Four supports carry a mass filter and ionizer, about 0.55 kg together, with the underside of their base plate 137 mm above the floor of a 304L vacuum flange. Each screws into a blind M6 thread, 9.5 mm deep, 26 mm off the probe's axis, and takes from above a vented M4 screw that reaches 7.2 mm below the plate. A live wire coupling comes within 6.15 mm of the support's axis, and the housing wall within 7.3 mm. At the floor, the 0.8 mm high lip of a feedthrough sleeve comes within 5.57 mm, and the flange's copper gasket within 5.85 mm. The probe may hang horizontally, with that weight centred about 200 mm from the flange floor; it is baked at 200 °C and works at 1e-10 mbar, so no pocket of gas may stay shut in. Yearly need: 1,200.

Each support is turned in one piece from 9.525 mm 304L bar, with an M6 stud below and an M4 thread above. The 137 mm between its shoulders sets the height of the plate. Its radius of 4.8 mm leaves 1.4 mm to the live coupling, 1.1 mm to the gasket and 0.8 mm to the sleeve's lip.

The stud is 8 mm long. A 2 mm relief, 4.5 mm in diameter, lets the shoulder pull down flat on the flange. That neck is the weakest section. If the posts took the whole moment in bending, each would get 5.4 N × 200 / 4 = 270 N mm, and 50 more from its own weight; over 8.8 mm³ that is 36 MPa, well within 304L. A bare stud, without grease, can seize in the flange's 304L thread as it is tightened, so its thread is silver-plated, about 5 µm thick. That adds 20 µm to the pitch diameter; the thread is cut to 6g before plating, and its 26 µm allowance leaves room for it.

The stud would shut gas into the blind hole under it. A 1.5 mm hole up its middle meets a 2.5 mm cross hole 4 mm above the shoulder and lets it out. The cross hole also takes a tommy bar, so the round post needs no flats. The M4 thread is 9 mm deep, 1.8 mm more than the screw uses; the vent in the screw empties the hole under it.

The part in FreeCAD (millimetres):

```python
"""Post. The cross hole takes a tommy bar, and vents the blind hole under the stud."""

import FreeCAD as App
import Part
from FreeCAD import Vector

M4 = {"d": 4, "pitch": 0.7}
M6 = {"d": 6, "pitch": 1}
POST_D = 9.525
POST_L = 137
POST_TAP = 9
POST_STUD_L = 8
RELIEF_D = 4.5
RELIEF_W = 2
POST_VENT, POST_BAR_HOLE, POST_BAR_Z = 1.5, 2.5, 4
UP = Vector(0, 0, 1)
DOWN = Vector(0, 0, -1)


def core_depth(thread, depth):
    return depth + 2 * thread["pitch"]


def tapped(place, thread, depth):
    """Blind threads, with the core hole running on under them."""
    core_d = thread["d"] - thread["pitch"]
    return [
        Part.makeCylinder(thread["d"] / 2, depth, place, DOWN),
        Part.makeCylinder(core_d / 2, core_depth(thread, depth), place, DOWN),
    ]


# The stud's thread is cut to 6g, then silver-plated 0.005 mm thick, so that it can't seize in the flange
stud = Part.makeCylinder(M6["d"] / 2, POST_STUD_L - RELIEF_W, Vector(0, 0, -POST_STUD_L), UP)
end = [e for e in stud.Edges if abs(e.CenterOfMass.z + POST_STUD_L) < 1e-6]
stud = stud.makeChamfer(M6["pitch"] / 2, end)
relief = Part.makeCylinder(RELIEF_D / 2, RELIEF_W, Vector(0, 0, -RELIEF_W), UP)
body = Part.makeCylinder(POST_D / 2, POST_L)
post = body.multiFuse([relief, stud]).removeSplitter()

vent = Part.makeCylinder(POST_VENT / 2, POST_BAR_Z + POST_STUD_L, Vector(0, 0, POST_BAR_Z), DOWN)
bar_hole = Part.makeCylinder(
    POST_BAR_HOLE / 2, 2 * POST_D, Vector(-POST_D, 0, POST_BAR_Z), Vector(1, 0, 0)
)
for hole in [vent, bar_hole] + tapped(Vector(0, 0, POST_L), M4, POST_TAP):
    post = post.cut(hole)

result = post.removeSplitter()
Part.show(result)
```
